The front wheel of a crawler's track turns on this axle, which slides lengthwise to tension the belt. Places are in mm from the side plate's inner face, outboard positive.

1. Side plate: 0 to 5, with a slot 16.3 mm wide. Outer plate: 67 to 72, slot 20.2 mm wide. Travel is 24 mm.
2. The wheel is acetal, 48 mm wide, centred at 36, with a plain 20 mm bore. It runs directly on the axle in fuel or water, without grease.
3. A tensioning fork pushes the axle through 20.25 mm holes in two 6 mm legs, at 5.5 to 11.5 and 60.5 to 66.5.
4. Both belt runs together pull up to 3.6 kN, and the floor can push the wheel up with 2.1 kN.
5. It must lock anywhere in its travel, from the inner side only. A track cover starts at 77.5.
6. Ten a year.

The wheel's bore decides the main diameter: 19.9 mm, for a running fit in acetal. Both loads make 4.2 kN, so pressure is 4,200 / (20 × 48) = 4.4 MPa, low enough for acetal at this slow speed. The fork's legs stand close beside the wheel, so bending is small: 3.6 kN × 7.75 mm = 28 N m, or 36 MPa. The floor's 1.05 kN × 21.5 mm, at right angles, raises that to 46 MPa. Stainless 316, turned from bar, gives a surface that doesn't rust under the plastic.

The inner end steps down to 16 mm, which slides in the side plate's slot. The shoulder rests on the plate's outer face. The end stops 0.5 mm short of the inner face, so a washer and an M8 screw in the 22 mm deep thread clamp the plate itself and lock the axle where it stands. The outer end finishes flush with the outer plate at 72 mm, clear of the cover.

CAD program (CadQuery, mm):

```python
"""Idler axle."""

import cadquery as cq

LEAD_IN = 0.5  # chamfer
RUN = 0.1  # comes off a shaft for a running fit
PLATE = 5
SPAN = 62  # room for the track
PIN_D = 20
AXLE_END = 16  # diameter where it slides in the side plate

axle = (
    cq.Workplane("XY", origin=(0, 0, 0.5))
    .circle(AXLE_END / 2)
    .extrude(PLATE - 0.5)
    .faces("<Z")
    .edges()
    .chamfer(LEAD_IN)
    .faces(">Z")
    .workplane()
    .circle((PIN_D - RUN) / 2)
    .extrude(SPAN + PLATE)
    .faces(">Z")
    .edges()
    .chamfer(1)
    .faces("<Z")
    .workplane()
    .hole(8, 22)
)

result = axle
```
